A battery cradle rolls between two end plates, and the plates slide together along a tube of 280 mm bore. This is the driven plate; five a year. Coordinates are from the roll axis, seen from the cradle: x to the right, y up.
- Roll bearing 42 × 12 mm on the axis, fitted from the cradle side; its inner ring needs a 37 mm opening.
- Slide bushes for 20 mm holes at (±86, −86).
- Passing through: 16 mm rods at (±86, 86), a 16 mm conduit at (−108, 54).
- Drive nut at (0, 100): 24 mm body, four M5 on 36 mm, 550 N at most.
- Ties to the other plate: M6 at (±124, 0), (0, −124).
- Position wire: M3 at (−52, 70). A proximity switch reads the face at (52, 70).
- The cradle, 11 mm away, has an 8 mm pin at 54 mm radius, straight down and 9 mm proud. Stop it just past 90° each way, at 26 N m.

The bearing sets the thickness: a 12 mm seat plus a 3 mm lip, bored 37 mm, makes 15 mm. I mill the plate from 6061-T6, with the bearing seat and both bush holes located from the same axis, because they decide whether the carriage runs freely.

At 272 mm across, the plate stays 4 mm off the tube. The upper rods and the conduit get 22 mm windows, 3 mm clear all round, so only the lower pair guides. Three 56 mm windows take out another 0.3 kg, and solid metal stays at (52, 70) for the switch.

For the roll stop I press two 8 mm pins into reamed holes at 54 mm radius, 100.5° either side of straight down. Two 8 mm pins at that radius touch 8.5° apart, so the cradle stops at 92°. At 26 N m the contact force is 480 N, which bends a pin to about 53 MPa.

CAD program (build123d, mm):

```python
"""Carriage front plate."""

import math
from collections import namedtuple
from build123d import *

PITCH = {3: 0.5, 4: 0.7, 5: 0.8, 6: 1.0, 8: 1.25, 10: 1.5, 12: 1.75}
CLEARANCE = {3: 3.4, 4: 4.5, 5: 5.5, 6: 6.6, 8: 9.0, 10: 11.0}
POINT = 0.3  # length of a drill's point, in diameters
RUN_OUT = 3  # pitches drilled beyond a blind thread
PIN_GRIP = 0.03
UP = (0, 0, 1)
DOWN = (0, 0, -1)
Drilled = namedtuple("Drilled", "at along d depth blind pitch reamed sink recess", defaults=(False, 0, False, 0, None))


def polar(r, degrees):
    return (r * math.cos(math.radians(degrees)), r * math.sin(math.radians(degrees)))


def circle_of(r, count, first=0, centre=(0, 0)):
    return [(centre[0] + x, centre[1] + y) for x, y in (polar(r, first + 360 * k / count) for k in range(count))]


def corners_of(dx, dy, centre=(0, 0)):
    return [(centre[0] + i * dx / 2, centre[1] + j * dy / 2) for i, j in ((1, 1), (-1, 1), (-1, -1), (1, -1))]


def from_top(points, z):
    return [((x, y, z), DOWN) for x, y in points]


def from_below(points, z=0):
    return [((x, y, z), UP) for x, y in points]


def plain(spots, d, depth, blind=False):
    return [Drilled(at, along, d, depth, blind) for at, along in spots]


def clear(spots, m, depth):
    return plain(spots, CLEARANCE[m], depth)


def tapped(spots, m, depth, blind=False, pitch=None):
    return [Drilled(at, along, m, depth, blind, pitch or PITCH[m]) for at, along in spots]


def reamed(spots, d, depth, blind=False):
    return [Drilled(at, along, d, depth, blind, reamed=True) for at, along in spots]


def core_of(hole):
    """The drill that opens a hole, and how deep its full diameter goes."""
    if hole.pitch:
        return round(hole.d - hole.pitch + 0.001, 1), hole.depth + RUN_OUT * hole.pitch * hole.blind
    if hole.reamed:
        return round(hole.d - (0.2 if hole.d <= 13 else 0.5), 1), hole.depth + 1.0 * hole.blind
    return hole.d, hole.depth


def face_through(points):
    return Face(Wire.make_polygon([(r, 0, z) for k, (r, z) in enumerate(points) if (r, z) != points[k - 1]]))


def drill(holes):
    """Cuts the holes from the piece that is being built."""
    cutters = []
    for hole in holes:
        r, (core, deep) = hole.d / 2, core_of(hole)
        mouth = [(r, 0)]
        if hole.sink:
            mouth = [(hole.sink / 2, 0), (r, hole.sink / 2 - r)]
        if hole.recess:
            mouth = [(hole.recess[0] / 2, 0), (hole.recess[0] / 2, hole.recess[1]), (r, hole.recess[1])]
        end = [(core / 2, hole.depth), (core / 2, deep), (0, deep + POINT * core)] if hole.blind else [(0, hole.depth)]
        cutter = Solid.revolve(face_through([(0, 0), *mouth, (r, hole.depth), *end]), 360, Axis.Z)
        cutters.append(Plane(hole.at, z_dir=hole.along).location * cutter)
    add(cutters, mode=Mode.SUBTRACT)


CONDUIT_D = 16
ROD_PLACES = corners_of(172, 172)
HARNESS_PLACE = (-108, 54)
ROLL_RANGE = 90
BUSH_SEAT = 20
CARRIAGE_D, CARRIAGE_T = 272, 15
ROLL_BEARING = (20, 42, 12)
ROLL_SHOULDER = 37
CARRIAGE_TIE_PLACES = [(124, 0), (-124, 0), (0, -124)]
STOP_R = 54
STOP_D = 8
STOP_ANGLE = ROLL_RANGE + 10.5
LEAD_PLACE = (0, 100)
LEAD_NUT_D = 24
LEAD_NUT_CIRCLE = 36
PITCH_WIRE_PLACE = (-52, 70)
CARRIAGE_BUSH_HOLES = reamed(from_top(ROD_PLACES[2:], CARRIAGE_T), BUSH_SEAT, CARRIAGE_T)
CARRIAGE_WINDOWS = [(0, 0, ROLL_SHOULDER), (*ROD_PLACES[0], 22), (*ROD_PLACES[1], 22), (*HARNESS_PLACE, CONDUIT_D + 6), (0, -78, 56)]
FRONT_PLATE_WINDOWS = [*CARRIAGE_WINDOWS, (76, -24, 56), (-76, -24, 56)]
FRONT_TIE_BOLTS = clear(from_below(CARRIAGE_TIE_PLACES), 6, CARRIAGE_T)
LEAD_NUT_BOLTS = clear(from_top(circle_of(LEAD_NUT_CIRCLE / 2, 4, 45, LEAD_PLACE), CARRIAGE_T), 5, CARRIAGE_T)
CARRIAGE_WIRE_HOLE = tapped(from_below([PITCH_WIRE_PLACE]), 3, CARRIAGE_T)
STOP_PLACES = [polar(STOP_R, -90 + s * STOP_ANGLE) for s in (1, -1)]
FRONT_PLATE_HOLES = (CARRIAGE_BUSH_HOLES + FRONT_TIE_BOLTS + LEAD_NUT_BOLTS + CARRIAGE_WIRE_HOLE + plain(from_top([LEAD_PLACE], CARRIAGE_T), LEAD_NUT_D + 0.5, CARRIAGE_T)
                     + reamed(from_top(STOP_PLACES, CARRIAGE_T), STOP_D - PIN_GRIP, CARRIAGE_T))
BASE = (Align.CENTER, Align.CENTER, Align.MIN)


def disc_outline(d, windows):
    with BuildSketch() as outline:
        Circle(d / 2)
        for x, y, size in windows:
            with Locations((x, y)):
                Circle(size / 2, mode=Mode.SUBTRACT)
    return outline.sketch


windows = FRONT_PLATE_WINDOWS
holes = FRONT_PLATE_HOLES
seat_z = CARRIAGE_T - ROLL_BEARING[2]

with BuildPart() as part:
    extrude(disc_outline(CARRIAGE_D, windows), CARRIAGE_T)
    with Locations((0, 0, seat_z)):
        Cylinder(ROLL_BEARING[1] / 2, ROLL_BEARING[2], align=BASE, mode=Mode.SUBTRACT)
    drill(holes)

result = part.part
```
